On a surgeon's hand controller the elbow is driven from a motor up at the shoulder. This rod carries the motion down from a crank to the forearm.

- It connects two parallel pivots, 300 mm apart.
- Each pivot has a ball bearing with an outer ring 19 mm in diameter and 10 mm wide. The rod holds the outer rings; the inner rings stand 2 mm proud on each side.
- Crank and rod each swing ±30°, so they can stand up to 60° off square to each other.
- The motor gives up to 18 N m on a crank of 130 mm, and a balance spring lifts the crank with about 4 N m more, so in that pose the rod pulls with up to 340 N, and pushes with less.
- The surgeon feels the rod's mass and any play in it.
- Used indoors, in the surgeon's view.
- 80 a year.

The load is small, so mass and play decide. I mill the rod from 10 mm plate of 6061, exactly as thick as the bearings are wide, so each seat supports its ring over the full width.

The shank is 12 × 10 mm. At 340 N it sees 2.8 MPa, and the walls beside a bearing 340 / (2 × 4.5 × 10) = 3.8 MPa, and it would buckle only at π² × 69,000 × 1,000 / 300² = 7.6 kN. A thinner shank would carry the load too, but this one doesn't flex sideways and still weighs only about 0.1 kg.

The ends are 28 mm across, which leaves 4.5 mm of wall round each bearing. Hollow curves of 11 mm radius lead from the ends into the shank, so one cutter runs round the outline without a sharp inside corner. The seats are 19.02 mm: the rings slip in and are held by retaining compound, which takes up the play without squeezing the bearings.

The part in build123d (millimetres):

```python
"""Master rod."""

import math
from build123d import *

CUT = Mode.SUBTRACT
MIDDLE = [(0, 0)]
WAYS = {"+X": (1, 0, 0), "-X": (-1, 0, 0), "+Y": (0, 1, 0), "-Y": (0, -1, 0), "+Z": (0, 0, 1), "-Z": (0, 0, -1)}


def grid(us, vs):
    return [(u, v) for u in us for v in vs]


def spot(axis, level, uv):
    """The point at level on an axis; uv are its other two coordinates, in the order x, y, z."""
    point = list(uv)
    point.insert("XYZ".index(axis[-1]), level)
    return Vector(point)


def across(axis, level):
    return {"X": Plane.YZ.offset(level), "Y": Plane.XZ.offset(-level), "Z": Plane.XY.offset(level)}[axis]


def belt(circles):
    """The arcs (x, y, r, start, sweep) of a line laid anticlockwise round circles; a negative r is a hollow corner."""
    normals = [math.atan2(b[1] - a[1], b[0] - a[0]) - math.acos((a[2] - b[2]) / math.dist(a[:2], b[:2]))
               for a, b in zip(circles, circles[1:] + circles[:1])]
    return [(x, y, r, a, (b - a) % math.tau - math.tau * (r < 0))
            for (x, y, r), a, b in zip(circles, normals[-1:] + normals, normals)]


def on_arc(arc, share):
    x, y, r, start, sweep = arc
    return Vector(x + r * math.cos(start + share * sweep), y + r * math.sin(start + share * sweep))


def outline(circles):
    arcs, edges = belt(circles), []
    for arc, following in zip(arcs, arcs[1:] + arcs[:1]):
        if abs(arc[2]) > 1e-6:
            edges.append(Edge.make_three_point_arc(*(on_arc(arc, share) for share in (0, 0.5, 1))))
        edges.append(Edge.make_line(on_arc(arc, 1), on_arc(following, 0)))
    return Face(Wire(edges))


def slab(axis, span, circles, mode=Mode.ADD):
    """An outline, extruded along an axis over span."""
    extrude(across(axis, span[0]) * outline(circles), amount=span[1] - span[0], dir=WAYS["+" + axis], mode=mode)


def discs(axis, span, d, spots=MIDDLE, mode=Mode.ADD):
    with Locations(*[Plane(spot(axis, sum(span) / 2, uv), z_dir=WAYS["+" + axis]) for uv in spots]):
        Cylinder(d / 2, abs(span[1] - span[0]), mode=mode)


def holes(axis, span, d, spots=MIDDLE):
    discs(axis, span, d, spots, CUT)


SHOULDER_Z = -205
ELBOW_Z = -505
PIVOT_D = 19
PIVOT_W = 10
PIVOT_SEAT = PIVOT_D + 0.02  # for retaining compound

length = SHOULDER_Z - ELBOW_Z
with BuildPart() as rod:
    slab("Z", (0, PIVOT_W), [(0, 0, 14), (26, -17, -11), (length - 26, -17, -11), (length, 0, 14), (length - 26, 17, -11), (26, 17, -11)])
    holes("Z", (0, PIVOT_W), PIVOT_SEAT, grid((0, length), [0]))

result = rod.part
```
